Two formed ABS covers, each 3 mm thick, meet edge to edge along an upright seam about 840 mm long. They are screwed only near the top and bottom, so between the screws one edge can sink behind the other. I want a small piece that keeps them flush.

The gap between the edges is about 1 mm. The second cover arrives square to the seam plane and must find its place without anyone reaching inside, and it must come off again for service. The skins are nearly flat over the width of a hand. Loads are a push with the palm, indoors. Nothing may show from outside. Eight go on each machine, 1,600 a year.

This is a tongue: one end is bonded to the first cover, and the other reaches behind the second and backs up its edge. It does nothing against a push on its own cover, which carries it inward. So four of the eight are bonded to the second cover instead and reach behind the first. Each of the machine's two seams has two from either cover, at alternating heights.

I cut it from 3 mm ABS sheet, the covers' own material, so the same adhesive bonds both faces. It is 30 mm wide. The bonded part ends 2 to 3 mm short of the cover's edge and is 22 mm long, which gives 660 mm² of glue for a push with the palm.

The free end must catch a cover that arrives slightly out of line. It is bent hot by 10 degrees away from the skin, on an inside radius of 24, and runs on straight for 12 mm. Its tip then stands about 2.5 mm clear of the skin line, so the other cover's edge slides over it and is led flush. The tongue reaches about 14 mm past its own cover's edge. Nothing fixes it to the other cover, so the second cover lifts off freely.

CAD program (build123d, mm):

```python
"""Seam tab. Bonded by its underside, at x < 0, to the inside of one cover; its tip reaches behind the other cover."""

from build123d import *

WALL = 3
TAB_W = 30
TAB_BOND = 22
TAB_TIP = 12
TAB_BEND = 10
TAB_R = 24

with BuildPart() as tab:
    with BuildSketch(Plane.YZ) as section:
        Rectangle(TAB_W, WALL, align=(Align.CENTER, Align.MIN))
    extrude(amount=-TAB_BOND)
    revolve(section.sketch, Axis((0, 0, WALL + TAB_R), (0, -1, 0)), TAB_BEND)
    extrude(tab.faces().sort_by(Axis.X)[-1], amount=TAB_TIP)

result = tab.part
```
